The motor-side plate of a robot's upper arm. Coordinates are (along, up) in mm from the shoulder axis, on the plate's inner face.

- At (0, 0), inside: a steel hub with a 13 mm pilot and four M3 threads on a 19 mm circle. It drives with up to 6.6 N m.
- At (185, 0): the elbow axle, 8 mm in diameter, butts on the plate and is held by an M4 screw from outside.
- Cross ties to the opposite plate at (61, 0), (139, 0), (40, 47) and (150, 47), each with two M3 threads 10 mm apart.
- Cover screws, M3, thread into the plate at (55, 47) and (135, 47).
- A magnet, 2 × 3 mm, at (−2, 30), flush inside.
- Rubber stops 10 mm across meet the edge, centred at (22, −9) and (−9.1, 35.2).
- With the arm at 45°, a gearhead screw straight above the axis at 17.5 mm must come out through the plate.
- Room: a fixed wall 6 mm outside the inner face. Keep it light. 300 a year.

Only 6 mm separate the inner face from the wall, and the hub's screw heads need 1.65 mm of that. A 4 mm plate leaves them 0.35 mm.

Stress is no concern. The plate is 55 mm deep, and 6.6 N m beside a slot gives about 4 MPa. Two slots, 60 × 24 mm, therefore take out 28 g.

The outline does some work too. Its lower edge at −4 mm lands on one stop, and the slanted heel behind the shoulder lands on the other.

The axle sits in a seat 2 mm deep, with a 4.5 mm hole behind it for the screw. The axle's end thus butts on metal and its place is fixed. The magnet's hole is blind and 3 mm deep. A 6.5 mm hole lets the gearhead screw out.

6061-T6 is laser-cut to shape. The screw holes are then drilled, the hub bore reamed and the axle seat milled flat in one set-up, which holds the 185 mm between the pivots. The two holes for the cover screws are tapped M3.

CAD program (build123d, mm):

```python
"""Upper drive plate. Inner face on z = 0."""

import math
from build123d import *

SHOULDER_Y, SHOULDER_Z = -85, 128
ARM = 185  # from the shoulder axis to the elbow axis
UPPER_RANGE = (5, 90)
CLEAR = {2: 2.4, 2.5: 2.9, 3: 3.4, 4: 4.5, 5: 5.5, 6: 6.6}
LEAD = 0.3
J2_SWITCH = (-55, 126)
MAGNET_L = 3
MAGNET_HOLE = 2.1
GEAR_BOLTS = 35
HUB_PILOT = 13
HUB_BOLTS = 19
PLATE_T = 4
EDGE_LOW, EDGE_HIGH = -4, 51
SLOT_W, SLOT_L, SLOT_V = 24, 60, 22.5
UPPER_SLOTS = (59, 137)
UPPER_EYES = (16, 95, 173)
EYE_V = 38
EYE_D = 3
UPPER_HEAD, UPPER_HEAD_R, UPPER_CORNER, HEEL_U, HEEL_BOSS = (184, 10), 29, 186, 1, 14
CORNER_R = 5
NOSE_R = 12
BLEND_R = 10
TIE_PITCH = 10
UPPER_TIES = ((61, 0), (139, 0), (40, 47), (150, 47))
COVER_SCREW = 15
ACCESS_D, ACCESS_ANGLE = 6.5, 45  # with the upper arm at this angle, the gearhead's top screw comes out through this hole
AXLE_SEAT_H = 2
AXLE = 8


def polar(length, angle, start=(0, 0)):
    return start[0] + length * math.cos(math.radians(angle)), start[1] + length * math.sin(math.radians(angle))


def circle_of(diameter, count, first=0):
    return [polar(diameter / 2, first + 360 * k / count) for k in range(count)]


def turned(point, angle):
    return tuple(Vector(*point).rotate(Axis.Z, angle))[:2]


def on_link(point, angle):
    """The (u, v) of a point (y, z) on a link that stands at this angle on the shoulder."""
    return turned((SHOULDER_Y - point[0], point[1] - SHOULDER_Z), -angle)


J2_MAGNET = on_link(J2_SWITCH, UPPER_RANGE[1])
ACCESS = polar(GEAR_BOLTS / 2, 90 - ACCESS_ANGLE)


def tangents(a, ra, b, rb):
    """Corners of the band that joins two circles, anticlockwise."""
    way = math.degrees(math.atan2(b[1] - a[1], b[0] - a[0]))
    lean = math.degrees(math.acos((ra - rb) / math.dist(a, b)))
    return [polar(ra, way - lean, a), polar(rb, way - lean, b), polar(rb, way + lean, b), polar(ra, way + lean, a)]


def near(shapes, *points):
    return [min(shapes, key=lambda s: (s.center() - Vector(*p)).length) for p in points]


def drilled(d, depth, point=140):
    """A blind hole with its drill point, down from z = 0."""
    with BuildPart() as hole:
        with BuildSketch(Plane.XZ):
            Polygon((0, 0), (0, -depth - d / 2 * math.tan(math.radians(90 - point / 2))), (d / 2, -depth), (d / 2, 0), align=None)
        revolve(axis=Axis.Z)
    return hole.part


def seat(d, depth):
    """A close-fitting bore with its lead-in, down from z = 0."""
    with BuildPart() as bore:
        Cylinder(d / 2, depth, align=HANG)
        Cone(d / 2, d / 2 + LEAD, LEAD, align=HANG)
    return bore.part


def facing(at, way):
    return Location(Plane(at, z_dir=way))


HANG = (Align.CENTER, Align.CENTER, Align.MAX)
DOWN = (0, 0, -1)


def tie_screws(ties):
    return [(u + s * TIE_PITCH / 2, v) for u, v in ties for s in (-1, 1)]


def cover_screws(ties):
    return [(ties[2][0] + COVER_SCREW, ties[2][1]), (ties[3][0] - COVER_SCREW, ties[3][1])]


def upper_outline():
    with BuildSketch() as outline:
        heel = (HEEL_U, EDGE_HIGH)
        Polygon((0, EDGE_LOW), (UPPER_CORNER, EDGE_LOW), (UPPER_CORNER, EDGE_HIGH), heel, tangents((0, 0), HEEL_BOSS, heel, 0)[3], align=None)
        Circle(HEEL_BOSS)
        with Locations(UPPER_HEAD):
            Circle(UPPER_HEAD_R)
        fillet(near(outline.vertices(), heel), NOSE_R)
        fillet(near(outline.vertices(), (UPPER_CORNER, EDGE_HIGH), (UPPER_HEAD[0] - UPPER_HEAD_R, EDGE_LOW)), CORNER_R)
        fillet(near(outline.vertices(), (HEEL_BOSS, EDGE_LOW)), BLEND_R)
        with Locations(*[(u, SLOT_V) for u in UPPER_SLOTS]):
            SlotOverall(SLOT_L, SLOT_W, mode=Mode.SUBTRACT)
    return outline.sketch


def arm_plate(outline, ties, eyes):
    with BuildPart() as plate:
        extrude(outline, amount=PLATE_T)
        for places, d in ((tie_screws(ties), CLEAR[3]), (cover_screws(ties), 3), ([(u, EYE_V) for u in eyes], EYE_D)):
            with Locations(*places):
                Hole(d / 2)
    return plate.part


with BuildPart() as plate:
    add(arm_plate(upper_outline(), UPPER_TIES, UPPER_EYES))
    for at, cutter in (((0, 0), seat(HUB_PILOT, PLATE_T)), ((ARM, 0), seat(AXLE, AXLE_SEAT_H)), (J2_MAGNET, drilled(MAGNET_HOLE, MAGNET_L))):
        with Locations(facing((*at, 0), DOWN)):
            add(cutter, mode=Mode.SUBTRACT)
    for places, d in ((circle_of(HUB_BOLTS, 4), CLEAR[3]), ([(ARM, 0)], CLEAR[4]), ([ACCESS], ACCESS_D)):
        with Locations(*places):
            Hole(d / 2)

result = plate.part
```
